- One sheet of the fixed core of a 20-pole motor whose magnets turn outside it. The core is 33 mm long and gives 9 N m at peak.
- 1,300,000 a year. Only one tool can be paid for.
- Magnets: 75 mm bore, each face 10.5 mm wide, about 0.95 T in the gap.
- Eighteen coils, each of 20 turns of 0.8 mm wire, wound in place through the slot mouths.
- Support inside: 41.94 mm across, with a groove 3.2 mm wide and 0.77 mm deep at 180°.
- Three sensors, 4 mm wide and 1.5 mm thick, sink 3 mm into the core's end at 36 mm radius, at 0° and ±60°.
- Sheets must reach the winders as one solid core. Each core has 65 of these behind a first sheet, a part of its own, which has six 2 mm holes right through in place of pegs and so parts the core from the one before.
- Top speed 350 rpm.

At 350 rpm and ten pole pairs the field alternates at 58 Hz, so ordinary 0.5 mm electrical steel will do. It is stamped in a progressive die.

The outside is 74 mm, which leaves a 0.5 mm air gap. Each tooth is 5.4 mm wide and gathers 10.5 mm of magnet face, so it runs at about 1.8 T, near saturation. Wider teeth would take room from the copper. The ring behind the slots is 3.3 mm and carries half a tooth's flux.

Mouths are 2.2 mm, enough for the wire to drop through. Three are 4.3 mm for the sensors. Only the end sheets need those, but with one die every sheet gets them; their effect on smooth running has to be tested.

Six half-sheared pegs, 2 mm across and 0.25 mm high, press into the sheet before with 0.02 mm of interference. A 3 mm tab carries torque into the groove.

The model, in CadQuery:

```python
"""Stator lamination."""

import math
import cadquery as cq

TEETH = 18
STATOR_D = 74
STATOR_BORE = 42
SHEET_T = 0.5
TOOTH_W = 5.4
SLOT_FLOOR = 24.3
SLOT_ROOF = 34.8
SLOT_MOUTH = 2.2
SLOT_CORNER_R = 0.4
HALL_MOUTH = 4.3
HALL_ANGLES = (-60, 0, 60)  # each in a slot between two phases: 120 electrical degrees apart, 30 from the voltages' zeros
TAB_W, TAB_H = 3, 0.7
INTERLOCK_R, INTERLOCK_D, INTERLOCK_H = 31, 2, 0.25  # a half-sheared peg on every third tooth
INTERLOCK_PRESS = 0.02


def tan(degrees):
    return math.tan(math.radians(degrees))


def polar(r, angle):
    return r * math.cos(math.radians(angle)), r * math.sin(math.radians(angle))


def slot_side(r):
    """Half the width of a slot at r along its middle line."""
    return r * tan(180 / TEETH) - TOOTH_W / 2 / math.cos(math.pi / TEETH)


def make_slot(mouth):
    half = [(SLOT_FLOOR, slot_side(SLOT_FLOOR)), (SLOT_ROOF, slot_side(SLOT_ROOF)), (SLOT_ROOF, mouth / 2), (STATOR_D / 2 + 1, mouth / 2)]
    return (
        cq.Workplane("XY")
        .polyline([*[(x, -y) for x, y in half], *half[::-1]])
        .close()
        .extrude(SHEET_T)
        .edges("|Z")
        .filter(lambda e: abs(e.Center().x - SLOT_ROOF) < 0.01)
        .fillet(0.3)
        .edges("|Z")
        .filter(lambda e: abs(e.Center().x - SLOT_FLOOR) < 0.01)
        .fillet(SLOT_CORNER_R)
    )


SLOT_ANGLES = [k * 360 // TEETH - 180 for k in range(TEETH)]
LAMINATION_MOUTHS = [HALL_MOUTH if a in HALL_ANGLES else SLOT_MOUTH for a in SLOT_ANGLES]
INTERLOCKS = [polar(INTERLOCK_R, a + 180 / TEETH) for a in SLOT_ANGLES[::3]]


def make_lamination():
    """The die presses its pegs into the pits of the sheet before it."""
    tab = (
        cq.Workplane("XY")
        .box(2 * TAB_H, TAB_W, SHEET_T, centered=(True, True, False))
        .edges("|Z")
        .fillet(0.3)
        .translate((-STATOR_BORE / 2, 0, 0))
    )
    part = cq.Workplane("XY").circle(STATOR_D / 2).circle(STATOR_BORE / 2).extrude(SHEET_T).union(tab)
    for a, m in zip(SLOT_ANGLES, LAMINATION_MOUTHS):
        part = part.cut(make_slot(m).rotate((0, 0, 0), (0, 0, 1), a))

    pegs = (
        cq.Workplane("XY", origin=(0, 0, SHEET_T))
        .pushPoints(INTERLOCKS)
        .circle((INTERLOCK_D + INTERLOCK_PRESS) / 2)
        .extrude(INTERLOCK_H)
    )
    pits = cq.Workplane("XY").pushPoints(INTERLOCKS).circle(INTERLOCK_D / 2).extrude(INTERLOCK_H)
    return part.union(pegs).cut(pits)


result = make_lamination()
```
